Two nozzles on a greenhouse sprayer need an arm each that a grower can re-aim with one hand, at no more than about 50 N, and that then stays put.

Both arms are held on a 13 mm upright mast by a single band clamp, 22 mm high, which presses them against the mast's front. Datum: mast axis, middle of the clamp; x to the right, y to the rear, z up. The arms end inside the nozzle holders, 15 mm deep, at (48, -32, 74) and (-46, -5, 90). The holders are bored to suit and grip by a set screw; they point up and outward. A nozzle tip is 43 mm beyond the arm's end. Weight and spray recoil come to about 1 N at each tip.

Between 75 and 97 mm below the datum, other parts leave only 18 mm to each side of the mast's axis. Expect pesticide and washing. 300 a year.

Soft wire is arm and joint in one. The 5 mm S235 wire starts to yield at 2.9 N m and bends fully at 4.9 N m. With about 116 mm from mast to nozzle tip, that is 42 N by hand. The 1 N of weight and recoil makes only 0.12 N m, so the arm stays as set. An 8 mm wire would need four times the force.

Both arms are one piece of wire. It comes down through the clamp from one nozzle, turns in a narrow loop and goes back up to the other. The strands lie one before the other on the mast's front, and an arm that is pulled can't slip out, because the loop holds it. The loop's sides are at most 14 mm apart between centres, front to back, so it passes between the parts below. It ends about 143 mm under the clamp's middle.

The wire is bent to shape and powder coated, except for the ends that go into the holders.

The part in FreeCAD (millimetres):

```python
"""Fourth stalk."""

import math
import FreeCAD as App
import Part
from FreeCAD import Vector

Y = Vector(0, 1, 0)
MAST_D = 13
MAST_Y = -425
WIRE_D, WIRE_R, LOOP_R, LOOP_W = 5, 60, 6, 14
WIRE_Y = (-(MAST_D + WIRE_D) / 2, -(MAST_D + WIRE_D) / 2 - WIRE_D - 0.4)  # the two strands lie one before the other; the clamp closes the gap between them
CLAMP_H = 22
BOOT_L = 28
WIRE_IN = 15
STALKS = {
    "Fourth stalk": (906, [(48, -457, 980), 928], [(-46, -430, 996), 936], [880, (0, -448, 845), (0, -452, 765)]),
}


def bent(corners, radii):
    """The centre line of a bent tube or wire: straights between the corners, and an arc at each."""
    edges, last = [], corners[0]
    for before, corner, after, r in zip(corners, corners[1:], corners[2:], radii):
        a, b = (before - corner).normalize(), (after - corner).normalize()
        half = a.getAngle(b) / 2
        start, end = corner + a * (r / math.tan(half)), corner + b * (r / math.tan(half))
        middle = corner + (a + b).normalize() * (r / math.sin(half) - r)
        edges += [Part.makeLine(last, start), Part.Arc(start, middle, end).toShape()]
        last = end
    return [*edges, Part.makeLine(last, corners[-1])]


def swept(edges, d):
    """A round wire along a centre line."""
    first = edges[0]
    section = Part.makeCircle(d / 2, first.valueAt(first.FirstParameter), first.tangentAt(first.FirstParameter))
    return Part.Wire(edges).makePipeShell([Part.Wire([section])], True, False)


def stalk_corners(name):
    """From the near nozzle, through the clamp and round the hairpin to the far one."""
    level, near, far, hairpin = STALKS[name]
    strands = []
    for arm, y, side in ((near, WIRE_Y[1], -1), (far, WIRE_Y[0], 1)):
        leaves = hairpin[0] + (side if hairpin[0] > level else -side)  # the outer strand turns first
        gaps = [WIRE_D + 3] * (len(hairpin) - 2) + [LOOP_W]
        strands.append([
            *[Vector(*p) for p in arm[:-1]],
            Vector(0, MAST_Y + y, arm[-1]),
            Vector(0, MAST_Y + y, leaves),
            *[Vector(*p) + Y * (side * gap / 2) for p, gap in zip(hairpin[1:], gaps)],
        ])
    return strands[0] + strands[1][::-1]


def stalk_line(name):
    """The origin is on the mast's axis, in the middle of the clamp. Each bend is as wide as its neighbours, the clamp and the nozzle holders leave it room to be."""
    level = STALKS[name][0]
    corners = [c - Vector(0, MAST_Y, level) for c in stalk_corners(name)]
    room = [(b - a).Length / 2 - 1 for a, b in zip(corners, corners[1:])]
    for k in (0, -1):
        room[k] = 2 * room[k] - WIRE_IN - BOOT_L
    radii = []
    for k, (before, corner, after) in enumerate(zip(corners, corners[1:], corners[2:])):
        fits = min(room[k], room[k + 1], abs(corner.z) - CLAMP_H / 2 - 1) * math.tan((before - corner).getAngle(after - corner) / 2)
        radii.append(LOOP_R if min(room[k], room[k + 1]) < LOOP_W / 2 + 0.1 and fits < 10 else min(WIRE_R, 5 * int(fits / 5)))
    return bent(corners, radii)


name = "Fourth stalk"

wire = swept(stalk_line(name), WIRE_D)

result = wire
Part.show(result)
```
